Keep the sun off the right-hand camera housing of a pan-tilt head.

Datum is where the tilt axis crosses the lens axis. The housing is 78 mm wide and 78 mm high, with flat sides and an arched top. With its caps it reaches from 114 mm behind the datum to 136 mm ahead. It is carried on its inboard side by a round flange, 58 mm across, on the tilt axis. On the outboard side it has three M3 threads at lens height, 89 mm behind, 11 mm ahead and 111 mm ahead.

When the camera looks straight up, fixed stud ends are 121 mm below the datum, on a circle of 82 mm radius round the pan axis, which lies 115 mm inboard. A hand on the shield's front end can press with about 22 N before the head gives way. The left camera needs the opposite hand. 100 of each a year.

A shield works by the air under it, so it stands off the housing: 3 mm at the sides and about 9 mm at the crown. The section is constant, 87 mm wide with a 1.6 mm wall, and so suits an extrusion in 6063. Small pads inside both sides set the 3 mm gap without loose spacers. The section is symmetrical, so one die serves both hands.

It is sawn to 276 mm. It reaches 157 mm ahead of the datum, 21 mm past the front cap, to shade the window. Behind, it ends at 119 mm, which clears the studs by 2 mm when the camera looks up.

On the inboard side a notch 64 mm long and open at the bottom lets the shield drop over the flange, with 3 mm to spare. Three 3.4 mm holes go through the outboard pad, so the screws clamp solid metal.

The part in FreeCAD (millimetres):

```python
"""Right sunshield. From the datum, z runs ahead along the lens axis, y up and x inboard."""

import math

import FreeCAD as App
import Part
from FreeCAD import Vector

SIDES = (-1, 1)
CLEAR = {3: 3.4, 4: 4.5, 5: 5.5, 6: 6.6, 8: 9, 10: 11}

TUBE_W = 78
TUBE_AHEAD, SHIELD_AHEAD = 11, 19  # middles of housing and shield before the tilt axis: the tails clear the fixed stud ends when the camera looks straight up
SHIELD_L, SHIELD_T, SHIELD_GAP, SHIELD_LOW, SHIELD_SHOULDER, SHIELD_TOP, SHIELD_NOTCH = 276, 1.6, 3, -22, 31, 50, 32
SHIELD_W = TUBE_W + 2 * (SHIELD_GAP + SHIELD_T)
SHIELD_SCREWS = [Vector(-TUBE_W / 2, 0, TUBE_AHEAD + z) for z in (-100, 0, 100)]
SHIELD_BACK = SHIELD_AHEAD - SHIELD_L / 2


def form(inset):
    """A full-length block under the arched top, with its shoulders rounded."""
    w, rise = SHIELD_W / 2, SHIELD_TOP - SHIELD_SHOULDER
    r = (w ** 2 + rise ** 2) / (2 * rise)
    # the shoulder roundings of every inset share their centres
    cx = w - 6
    cy = SHIELD_TOP - r + math.sqrt((r - 6) ** 2 - cx ** 2)
    end = math.acos(cx / (r - 6))

    def shoulder(side, angle):
        return Vector(side * (cx + (6 - inset) * math.cos(angle)), cy + (6 - inset) * math.sin(angle), SHIELD_BACK)

    low_left, low_right = [Vector(s * (w - inset), SHIELD_LOW, SHIELD_BACK) for s in SIDES]
    left, right = [[shoulder(s, a) for a in (0, end / 2, end)] for s in SIDES]
    edges = [
        Part.LineSegment(low_left, low_right).toShape(),
        Part.LineSegment(low_right, right[0]).toShape(),
        Part.Arc(*right).toShape(),
        Part.Arc(right[2], Vector(0, SHIELD_TOP - inset, SHIELD_BACK), left[2]).toShape(),
        Part.Arc(*reversed(left)).toShape(),
        Part.LineSegment(left[0], low_left).toShape(),
    ]
    return Part.Face(Part.Wire(edges)).extrude(Vector(0, 0, SHIELD_L))


shield = form(0).cut(form(SHIELD_T))
rib = SHIELD_GAP + SHIELD_T
shield = shield.multiFuse([
    Part.makeBox(rib, 6, SHIELD_L, Vector(s * (TUBE_W + rib) / 2 - rib / 2, -3, SHIELD_BACK))
    for s in SIDES
]).removeSplitter()

notch = Part.makeBox(TUBE_W, SHIELD_NOTCH - 2 * SHIELD_LOW, 2 * SHIELD_NOTCH,
                     Vector(TUBE_W / 2 - 4, 2 * SHIELD_LOW, -SHIELD_NOTCH))
notch = notch.makeFillet(8, [e for e in notch.Edges if e.BoundBox.XLength > 1])
shield = shield.cut(notch)

for point in SHIELD_SCREWS:
    shield = shield.cut(Part.makeCylinder(CLEAR[3] / 2, SHIELD_W, point, Vector(-1, 0, 0)))

result = shield
Part.show(result)
```
